A 4 mm screwdriver bit turns at 3,000 rpm and slides up to 14 mm through the top of a vacuum chamber, where it must be steadied and the air kept from leaking in. The same part holds the chamber to its arm, which is 8 mm thick and has an 11 mm hole. Under the arm the chamber offers an M10 x 1 thread, 6.5 mm deep from the arm's underside. The nozzle has to be centred on the bit before it is tightened, and above the arm 12 mm are free at the closest approach of the driver. The pressure below is 0.85 bar under atmosphere; yearly need 300, for dry indoor use.

A steel bit rubs here at π x 4 x 50 = 630 mm/s without dependable oil, so the guide is brass C360, which runs well against steel and machines quickly. Making guide, seal and clamp one piece saves a bush and a nut.

It is turned from 19.05 mm hexagon bar. The bar's own flats take the spanner, and a 6 mm head stays well inside the 12 mm of room. The head covers the arm's hole by 4 mm at the flats.

The M10 shank reaches 13 mm down: 8 through the arm and 5 into the chamber's thread. In the 11 mm hole it can shift 0.5 mm any way, so the nozzle centres itself on the bit before tightening.

The bore is 4.1 mm and 19 mm long. Round the bit it leaves a gap of only 0.6 mm², which keeps the leak small without a rubbing seal. Thread and bore are cut in one chucking.

CAD program (FreeCAD, mm):

```python
"""Bit guide. Guides the bit, closes the top of the vacuum body and clamps it to the arm. z = 0 is the arm's top, where the head sits."""

import math

import FreeCAD as App
import Part
from FreeCAD import Vector

BIT_D = 4
ARM_ZS = (384, 392)
GLAND_D = 10
GLAND_AF = 19.05


def hexagon(af, zs):
    radius = af / 2 / math.cos(math.radians(30))
    points = [
        Vector(radius * math.cos(math.radians(60 * i)), radius * math.sin(math.radians(60 * i)), zs[0])
        for i in range(6)
    ]
    outline = Part.Face(Part.makePolygon(points + [points[0]]))
    return outline.extrude(Vector(0, 0, zs[1] - zs[0]))


low, bore = ARM_ZS[0] - ARM_ZS[1] - 5, BIT_D + 0.1

# The cone bevels the head's top corners, 1.7 down for every 3 out
top_r = (GLAND_AF - 1) / 2
bevel = Part.makeCone(top_r + 6 * 3 / 1.7, top_r, 6)
head = hexagon(GLAND_AF, (0, 6)).common(bevel)

stem = Part.makeCylinder(GLAND_D / 2, -(low + 0.7), Vector(0, 0, low + 0.7))
tip = Part.makeCone((GLAND_D - 1.4) / 2, GLAND_D / 2, 0.7, Vector(0, 0, low))

gland = head.multiFuse([stem, tip]).removeSplitter()
gland = gland.cut(Part.makeCylinder(bore / 2, 6 - low, Vector(0, 0, low)))

result = gland
Part.show(result)
```
